A small helicopter engine sits on a plate that slides fore and aft to tension its belt. A second plate above steadies the fan shaft and has to slide with it, square and in step. Design the piece that ties the two together.

Take the engine plate's top face as z = 0. The upper plate's underside is at z = 186. Both have a 12 mm locating recess, 6 deep, on the same vertical axis, with a clearance hole for an M6 screw behind it. An M4 tensioning screw comes in horizontally from behind at z = 110, on the centreline, and pulls with up to 500 N. Its tip may pass through. The crankcase leaves a radius of 12 mm free round the axis. The place is warm and shakes. We build 40 a year.

The job is to hold two plates 186 mm apart and in line, which a round bar with square shoulders does in one turning. It is 20 mm thick, in 6061 aluminium. At each end a spigot of 11.98 mm enters the 12 mm recess, so the recesses and not the screws set the position. The spigots are 5.5 mm long in recesses 6 deep, so the shoulders seat first.

Each end has an M6 thread, 16 mm deep. The tensioning screw gets an M4 thread right across at z = 110.

That cross hole is the weakest section. With the ends held, 500 N gives 500 × 110 × 76 / 186 = 22.5 N m. The section less its 4 mm hole has about 519 mm³, so the stress is 43 MPa, far below the 240 at which the metal yields.

The model, in FreeCAD:

```python
"""Engine pillar. Makes one slide of engine plate and fan steady."""

import FreeCAD as App
import Part
from FreeCAD import Vector

X = Vector(1, 0, 0)
Z = Vector(0, 0, 1)
ENGINE_Z = 274
STEADY_Z = 474
STEADY_T = 14
PILLAR_D = 20
PILLAR_SPIGOT = (12, 6)
TENSIONER_Z = 384


def drill(shape, d, mouth, way=Vector(0, 0, -1), depth=300):
    return shape.cut(Part.makeCylinder(d / 2, depth, Vector(*mouth), way))


PITCH = {2: 0.4, 3: 0.5, 4: 0.7, 5: 0.8, 6: 1, 8: 1.25, 10: 1.5, 24: 3}


def tap(shape, d, mouth, way=Vector(0, 0, -1), depth=10):
    """A blind thread, with its core hole three pitches deeper."""
    shape = drill(shape, d, mouth, way, depth)
    return drill(shape, round(d - PITCH[d] + 0.01, 1), mouth, way, depth + 3 * PITCH[d])


SLIP = 0.02  # the play of a seat that slides, or is bonded with retaining compound


def turn(outline):
    """Revolves a turned outline about z."""
    points = [Vector(d / 2, 0, z) for d, z in outline]
    points = [Vector(0, 0, points[0].z), *points, Vector(0, 0, points[-1].z)]
    half = Part.Face(Part.makePolygon(points + points[:1]))
    return half.revolve(Vector(0, 0, 0), Z, 360)


PILLAR_L = STEADY_Z - STEADY_T - ENGINE_Z
SPIGOT_D = PILLAR_SPIGOT[0] - SLIP
BOTTOM = 0.5 - PILLAR_SPIGOT[1]
TOP = PILLAR_L + PILLAR_SPIGOT[1] - 0.5
EDGE = 0.5

# Outline as (diameter, z), with its square outside corners chamfered
PILLAR = [
    (SPIGOT_D - 2 * EDGE, BOTTOM),
    (SPIGOT_D, BOTTOM + EDGE),
    (SPIGOT_D, 0),
    (PILLAR_D - 2 * EDGE, 0),
    (PILLAR_D, EDGE),
    (PILLAR_D, PILLAR_L - EDGE),
    (PILLAR_D - 2 * EDGE, PILLAR_L),
    (SPIGOT_D, PILLAR_L),
    (SPIGOT_D, TOP - EDGE),
    (SPIGOT_D - 2 * EDGE, TOP),
]

pillar = turn(PILLAR)
pillar = tap(pillar, 6, (0, 0, BOTTOM), way=Z, depth=16)
pillar = tap(pillar, 6, (0, 0, TOP), depth=16)
pillar = drill(pillar, 4, (-PILLAR_D, 0, TENSIONER_Z - ENGINE_Z), way=X)

result = pillar
Part.show(result)
```
